At the top of a hand-cranked lift, a 15 mm steel plate holds the upper end of the lead screw and the stops. It has to be screwed down on a welded cross tube, and must come off again to change the screw. Please design the seat between tube and plate; 20 a year.

Measure from the lead screw's axis, y to the rear. The tube is 60 mm square with a 5 mm wall, and spans y = 30 to 90. Its corners are rounded to 7.5 mm, so its top is flat from y = 37.5 to 82.5. The plate is 160 mm wide and ends at y = 85. Two M10 × 25 screws go down through it at x = ±58, y = 48. There is no access to the inside of the tube.

If someone cranks against the stops, the plate is pushed up with 5 kN at y = 0.

The push tries to lift the plate's front, and the plate then pivots on its rear end. The two screws together hold 5,000 × 85 / (85 − 48) = 11.5 kN, or 5.7 kN each. Thread in the tube's 5 mm wall would hold that load, but it strips at about 24 kN (some 110 mm² in shear at 216 N/mm²). A fully tightened M10 of class 8.8 pulls with nearly 30 kN, so the wall is too thin for it, and a nut inside can't be reached.

So I weld a solid block on the tube and put the threads there. Flat bar of 60 × 15 in S235 has the tube's width and only needs sawing to 160 mm, the plate's width. Its long edges lie over the tube's round corners, and the welds fill the grooves there. The screws reach 10 mm below the plate, a full diameter of thread, and the 15 mm block leaves 5 mm below their tips.

Both M10 holes are tapped through before welding. They lie 18 mm from the front edge and 22 mm from the ends, so there is solid metal round each thread.

The model, in CadQuery:

```python
"""Head pad. Welded on the cross tube, for the threads of the plate's screws. z = 0 is its top, on which the plate lies."""

import cadquery as cq

MAST = 60
SHELF_T = 15
HEAD_PLATE_W = 160
BUFFER_X = 58

HEAD_PLATE_SCREWS = [(x, MAST - 12) for x in (BUFFER_X, -BUFFER_X)]

pad = (
    cq.Workplane("XY", origin=(0, MAST, -SHELF_T))
    .box(HEAD_PLATE_W, MAST, SHELF_T, centered=(True, True, False))
    .faces(">Z")
    .workplane(origin=(0, 0, 0))
    .pushPoints(HEAD_PLATE_SCREWS)
    .hole(10)
)

result = pad
```
